One mount design is to serve both worm drives in the robot's head: 400 a year. It holds a stepper and the worm's far bearing.

Datum: the worm's axis, z toward the motor, z = 0 at the wheel. The face it is screwed to lies at y = −22.

- NEMA 17 stepper, up to 42.3 square: face at z = 26, 22 pilot, M3 on a 31 square.
- Bearing 16 × 5, from z = −24 to −19.
- M4 threads at x = 0, z = −32 and −43.
- 3 mm dowel holes at (x, z) = (0, −37.5) and, for pan, (7.5, 9); for tilt, (0, 21).

The wheel is 43 across and 26 from the worm. For tilt it stands above, at y = 26. For pan its axis is at x = −26, along y: the mount passes its rim 2 mm off its place, slides in, and is dowelled last, from the open side. The worm thrusts 225 N either way.

Motor and bearing must share one axis, so the mount is one milled piece of 6061 with the pilot and the 16.02 bearing seat bored in line. The 0.02 is room for retaining compound, which takes the thrust one way; a 2 mm shoulder takes it the other.

A 4 mm flange carries the motor, which hangs 0.85 mm or more clear of the mounting face. The bearing's post is 20 wide and 7 thick. It stands on an 11 mm thick foot, so the thrust bends it with 225 × 11 = 2.5 Nm, or 15 MPa.

Between post and flange the body reaches only 4.8 mm from the axis on the pan wheel's side, and stays 12 high. That lets it pass the pan wheel's rim with 1.7 mm to spare when held 2 mm out.

The pan dowel at x = 7.5 sits in an ear on the side away from that wheel. The two pan dowel holes continue upward as 3.2 mm guides, so the pins can be driven from the open side.

CAD program (FreeCAD, mm):

```python
"""Worm mount."""

import FreeCAD as App
import Part
from FreeCAD import Vector

SEAT_BOND = 0.02
WORM_BEARING = (5, 16, 5)  # 625 bearing
MOTOR = 42
MOTOR_FACE = 26
MOTOR_HOLES = 15.5
MOTOR_PILOT = 22
MOUNT_FLANGE, MOUNT_BASE, MOUNT_POST, MOUNT_HALF, MOUNT_WAIST, MOUNT_TAIL, MOUNT_HOLES = 4, 11, (-26, -19), 10, 4.8, -49, (-32, -43)
MOUNT_FOOT, MOUNT_WAIST_H = MOTOR / 2 + 1, 12  # the motor hangs clear of the face that its mount is screwed to, even at 42.3 across
MOUNT_DOWEL = (3, 10)
MOUNT_DOWEL_PRESS = 2.97
MOUNT_DOWEL_GUIDE = 3.2
TAIL_DOWEL, EAR_DOWEL, FLANGE_DOWEL, MOUNT_EAR, MOUNT_BAY = (0, -37.5), (7.5, 9), (0, 21), 11, 7  # the ear's dowel passes beside the worm's neck
PAN_DOWELS = (EAR_DOWEL, TAIL_DOWEL)
CLEAR = {2.5: 2.9, 3: 3.4, 4: 4.5, 5: 5.5, 6: 6.6, 8: 9}
Y = Vector(0, 1, 0)
Z = Vector(0, 0, 1)


def disc(d, z0, z1, at=(0, 0)):
    return Part.makeCylinder(d / 2, z1 - z0, Vector(*at, z0), Z)


WORM_NUT_Z = MOUNT_POST[1] - WORM_BEARING[2]


def mount_plan(y):
    """The worm mount seen along y, in x and z: waisted to pass the wheel, with an ear for a dowel on the side away from the pan wheel."""
    flange, ear = MOTOR_FACE - MOUNT_FLANGE, EAR_DOWEL[1]
    tail = [(MOUNT_HALF, MOUNT_TAIL), (MOUNT_HALF, MOUNT_POST[1] + 1), (MOUNT_WAIST, MOUNT_POST[1] + 6)]
    head = [(MOTOR / 2, flange), (MOTOR / 2, MOTOR_FACE)]
    near = [*tail, (MOUNT_WAIST, flange), *head]
    far = [*tail, (MOUNT_WAIST, ear - 9), (MOUNT_EAR, ear - 3), (MOUNT_EAR, ear + 1), (MOUNT_BAY, ear + 5), (MOUNT_BAY, flange), *head]
    outline = far + [(-x, z) for x, z in near[::-1]]
    points = [Vector(x, y, z) for x, z in outline]
    return Part.Face(Part.makePolygon(points + points[:1]))


def make_worm_mount():
    """Carries the NEMA 17 motor and the worm's outer bearing. The worm lies along z, the foot toward -y"""
    foot = -MOUNT_FOOT
    mount = mount_plan(foot).extrude(Y * (MOUNT_FOOT + MOTOR / 2))

    # the corners of the plan are the edges that run along y
    middle = (foot + MOTOR / 2) / 2
    corners = [e for e in mount.Edges if abs(e.CenterOfMass.y - middle) < 0.01]
    mount = mount.makeFillet(5.5, [e for e in corners if abs(e.CenterOfMass.x) < MOUNT_BAY + 0.01])
    corners = [e for e in mount.Edges if abs(e.CenterOfMass.y - middle) < 0.01]
    mount = mount.makeFillet(4, [e for e in corners if e.CenterOfMass.z < MOUNT_TAIL + 0.01])

    cuts = []
    for low, z0, z1 in ((foot + MOUNT_BASE, MOUNT_TAIL, MOUNT_POST[0]), (MOUNT_HALF + 1, *MOUNT_POST), (foot + MOUNT_WAIST_H, MOUNT_POST[1], MOTOR_FACE - MOUNT_FLANGE)):
        cuts.append(Part.makeBox(MOTOR, MOTOR, z1 - z0, Vector(-MOTOR / 2, low, z0)))
    cuts.append(disc(MOTOR_PILOT, MOTOR_FACE - MOUNT_FLANGE - 0.5, MOTOR_FACE))
    cuts.append(disc(WORM_BEARING[1] + SEAT_BOND, WORM_NUT_Z, MOUNT_POST[1]))
    cuts.append(disc(WORM_BEARING[1] - 3, *MOUNT_POST))
    for x in (-MOTOR_HOLES, MOTOR_HOLES):
        for y in (-MOTOR_HOLES, MOTOR_HOLES):
            cuts.append(disc(CLEAR[3], MOTOR_FACE - MOUNT_FLANGE, MOTOR_FACE, at=(x, y)))
    for z in MOUNT_HOLES:
        cuts.append(Part.makeCylinder(CLEAR[4] / 2, MOUNT_BASE, Vector(0, foot, z), Y))
    for x, z in (TAIL_DOWEL, EAR_DOWEL, FLANGE_DOWEL):
        cuts.append(Part.makeCylinder(MOUNT_DOWEL_PRESS / 2, MOUNT_DOWEL[1] / 2 + 1, Vector(x, foot, z), Y))
        cuts.append(Part.makeCylinder((MOUNT_DOWEL_PRESS - 0.3) / 2, MOUNT_DOWEL[1] / 2 + 1.5, Vector(x, foot, z), Y))
    for x, z in PAN_DOWELS:
        cuts.append(Part.makeCylinder(MOUNT_DOWEL_GUIDE / 2, MOUNT_WAIST_H - MOUNT_DOWEL[1] / 2, Vector(x, foot + MOUNT_WAIST_H, z), -Y))
    for tool in cuts:
        mount = mount.cut(tool)
    return mount.removeSplitter()


result = make_worm_mount()
Part.show(result)
```
